A hydraulic grab hangs from its rotator by this one part, which also holds up the grab's oil distributor.
- Rotator shaft: 59 mm, with a 30 mm cross pin; up to 33 mm of shaft lies below the pin's axis.
- Below: the hub's head disc, 15 mm thick, with an 80.3 mm hole. Its top face is the datum. The pin's axis is 27 mm above it.
- Distributor: hangs 20 mm below the datum against a land of 48 mm diameter. It has three M8 threads on an 18 mm radius, at 66, 150 and 288 degrees from the pin's axis. It weighs about 6 kg.
- Load: 10.6 kN hanging, 21 kN with jerks.
- Rain runs down the shaft and must not stand in the part.
- 100 a year.

Everything here except the drilled holes is round about one axis, so I turn it from solid S355 bar, which welds well to the disc. The cross hole and the floor's holes are drilled afterwards.

The bore is 59.2 mm and ends 8 mm below the datum, 35 mm under the pin, so the shaft never touches bottom. With an outside of 96 mm the wall is 18.4 mm. The pin pulls upward, so the metal above its 30.2 mm hole counts. A height of 60 mm leaves 17.9 mm there: 21 kN over four shear faces of 17.9 x 18.4 mm is 16 MPa.

An 80 mm pilot, 20 mm long, centres the part in the disc, and the 96 mm shoulder sits on top, where it can be welded all round. The 12 mm floor takes three countersunk M8 screws, whose heads stay clear of the shaft. A 5 mm drain at 26.5 mm radius comes out just beyond the distributor's land.

The part in CadQuery (millimetres):

```python
"""Sleeve."""

from math import cos, radians, sin
import cadquery as cq

LEAD_IN = 1
M8_CLEARANCE, M8_COUNTERSINK = 9, 18.5      # heads of ISO 10642
SLEEVE_D, SLEEVE_H = 96, 60
SLEEVE_BORE, CROSS_HOLE_D, CROSS_HOLE_H = 59.2, 30.2, 27    # for a 59 rotator shaft with a 30 cross pin
SLEEVE_PILOT_D, SLEEVE_PILOT_L, SLEEVE_FLOOR_T = 80, 20, 12     # the distributor hangs from its floor
SLEEVE_DRAIN_D, SLEEVE_DRAIN_R = 5, 26.5
CROSS_HOLE_ANGLE = 54
COLUMN_SCREW_R = 18
COLUMN_SCREW_ANGLES = (120, 204, 342)


def polar(radius, angle):
    return radius * cos(radians(angle)), radius * sin(radians(angle))


floor = SLEEVE_FLOOR_T - SLEEVE_PILOT_L
sleeve = (
    cq.Workplane("XY")
    .circle(SLEEVE_D / 2).extrude(SLEEVE_H)
    .union(cq.Workplane("XY").circle(SLEEVE_PILOT_D / 2).extrude(-SLEEVE_PILOT_L))
    .cut(cq.Workplane("XY", origin=(0, 0, floor)).circle(SLEEVE_BORE / 2).extrude(SLEEVE_H - floor))
    .faces(">Z").edges().chamfer(LEAD_IN)
    .faces("<Z").edges().chamfer(LEAD_IN)
)
sleeve = sleeve.cut(
    cq.Workplane("YZ", origin=(0, 0, CROSS_HOLE_H)).circle(CROSS_HOLE_D / 2).extrude(SLEEVE_D, both=True)
)
sleeve = (
    sleeve.copyWorkplane(cq.Workplane("XY", origin=(0, 0, floor)))
    .pushPoints([polar(COLUMN_SCREW_R, a - CROSS_HOLE_ANGLE) for a in COLUMN_SCREW_ANGLES])
    .cskHole(M8_CLEARANCE, M8_COUNTERSINK, 90)
)
sleeve = (
    sleeve.copyWorkplane(cq.Workplane("XY", origin=(0, 0, floor)))
    .pushPoints([(SLEEVE_DRAIN_R, 0)])
    .hole(SLEEVE_DRAIN_D, SLEEVE_FLOOR_T)
)

result = sleeve
```
